Job: carry a T-shaped video antenna behind the tail of a ducted quadcopter, crosswise, clear of the frame.

It fixes at the guard's tail boss, whose axis and foot are the datum. The boss is 9.5 mm high, 6.4 mm across at the foot and 6.6 at the top. A 5.4 mm post stands on it. From below, an M3 button screw clamps a brass sleeve, 4 mm outside, which may stick out of the foot by as much as the holder needs. A curved wall joins the boss from the front, so the holder must go on from behind, before the post.

The antenna's arms are 3.5 mm thick and reach 25 mm to each side. Hold them about 23 mm behind the boss and 6 mm above its foot. The lead is up to 2 mm thick. This end hits walls first, so it must give and spring back. 2,000 a year.

It has to bend in a bump, so it is TPU, moulded with 2° of draft.

Seen from the side it is a C that slides over the boss: a leaf 1.7 mm thick under the foot, a collar of 1.8 mm on top, and a back 3 mm thick between them. The leaf's 4.05 mm hole takes the sleeve, which sticks out by 1.5 mm, so the screw squeezes the leaf by 0.2 mm without crushing it. The collar's 5.6 mm hole goes round the post.

Two arms, 2.6 mm wide and 6.4 mm high, spread to eyes 30.2 mm apart. Keels deepen them at the root, and braces run from the collar to the eyes, so they don't droop. The eyes have 4 mm bores for the antenna's arms. A 2.6 mm hole through the arms' roots guides the lead.

Only friction stops the holder from turning on the round boss. That is to be tested. The collar is loose, so the friction comes from the squeezed leaf alone. With a leaf of 1.5 mm, no thicker than the sleeve sticks out, there would be next to none, as nothing would squeeze the holder.

The part in build123d (millimetres):

```python
"""Tail holder. Clasps the duct's tail boss; its two eyes take a T antenna.

The origin lies on the boss's axis, 10.5 mm below its foot; +Y points to the rear.
"""

from build123d import *

EDGE = 0.2
DUCT_Z = 10.5
DECK_Z = 20
BOSS_D = 6.6
LIMITER_D, LIMITER_PLAY = 4, 0.05  # brass sleeves keep the screws' load off the plastic
STANDOFF_D = 5.4
SOFT_PLAY = 0.2
SOFT_DRAFT = 2
TAIL_LEAF, TAIL_COLLAR_T, TAIL_COLLAR_D, TAIL_BACK_W, TAIL_BACK_T = 1.7, 1.8, 8.8, 5, 3  # the sleeve sticks out by 1.5, so the screw squeezes the leaf by 0.2
EYE_X, EYE_Y, EYE_Z, EYE_D, EYE_BORE, EYE_W = 15.1, 23, 16.4, 8.2, 4, 5.6
TAIL_ARM_W, TAIL_ARM_H, TAIL_BRACE_W, EYE_ROUND = 2.6, 6.4, 1.6, 1.2
TAIL_KEEL_Y, TAIL_HOLE_Y, TAIL_HOLE_D = 15, 8.6, 2.6  # keels under the arms; the way of the antenna's lead
TAIL_FACE, TAIL_COLLAR_Z = BOSS_D / 2 + SOFT_PLAY, DECK_Z + SOFT_PLAY / 2
TAIL_HAND = (EYE_X - 0.5, EYE_Y - EYE_D / 2 + 0.6)
TAIL_BRACE_H = TAIL_COLLAR_T - 2 * EDGE
TAIL_BRACE_ENDS = [(TAIL_COLLAR_D / 2 - 1, 1.6, TAIL_COLLAR_Z + TAIL_COLLAR_T - EDGE), (*TAIL_HAND, EYE_Z + TAIL_ARM_H / 2 - EDGE)]  # x, y, top


def tail_brace(side):
    """From the collar down to an eye."""
    with BuildPart(mode=Mode.PRIVATE) as brace:
        for x, y, top in TAIL_BRACE_ENDS:
            with BuildSketch(Plane.XZ.offset(-y)):
                with Locations((side * x, top)):
                    Rectangle(TAIL_BRACE_W, TAIL_BRACE_H, align=(Align.CENTER, Align.MAX))
        loft()
    return brace.part


foot, top = DUCT_Z - TAIL_LEAF, TAIL_COLLAR_Z + TAIL_COLLAR_T
root = (TAIL_ARM_W / 2 + EDGE, TAIL_FACE + TAIL_BACK_T / 2 + 0.4)
with BuildPart() as holder:
    for z in (foot, top):
        with BuildSketch(Plane.XY.offset(EYE_Z)):
            with Locations((0, TAIL_FACE + TAIL_BACK_T / 2)):
                Rectangle(TAIL_BACK_W, TAIL_BACK_T)
        extrude(amount=z - EYE_Z, taper=SOFT_DRAFT)
    for z, thickness, hole in ((DUCT_Z, -TAIL_LEAF, LIMITER_D + LIMITER_PLAY), (TAIL_COLLAR_Z, TAIL_COLLAR_T, STANDOFF_D + SOFT_PLAY)):
        with BuildSketch(Plane.XY.offset(z)):
            Circle(TAIL_COLLAR_D / 2)
            Circle(hole / 2, mode=Mode.SUBTRACT)
        extrude(amount=thickness, taper=SOFT_DRAFT)
    for side in (1, -1):
        for z in (EYE_Z + TAIL_ARM_H / 2, foot):
            with BuildSketch(Plane.XY.offset(EYE_Z)):
                SlotCenterPoint((side * (root[0] + TAIL_HAND[0]) / 2, (root[1] + TAIL_HAND[1]) / 2), (side * TAIL_HAND[0], TAIL_HAND[1]), TAIL_ARM_W)
            extrude(amount=z - EYE_Z, taper=SOFT_DRAFT)
    with BuildSketch(Plane.YZ):  # the keels rise to the arms
        Polygon((TAIL_FACE + TAIL_BACK_T, foot), (EYE_Y, foot), (EYE_Y, EYE_Z - TAIL_ARM_H / 2), (TAIL_KEEL_Y, EYE_Z - TAIL_ARM_H / 2), align=None)
        with Locations((TAIL_HOLE_Y, EYE_Z)):
            Circle(TAIL_HOLE_D / 2)
    extrude(amount=EYE_Y, both=True, mode=Mode.SUBTRACT)
    for side in (1, -1):
        add(tail_brace(side))
        with BuildSketch(Plane.XY.offset(EYE_Z)) as section:
            with Locations((side * EYE_X, EYE_Y + EYE_BORE / 2)):
                Rectangle(EYE_W, (EYE_D - EYE_BORE) / 2, align=(Align.CENTER, Align.MIN))
            fillet(section.vertices().group_by(Axis.Y)[-1], EYE_ROUND)
        revolve(axis=Axis((0, EYE_Y, EYE_Z), (1, 0, 0)))

result = holder.part
```
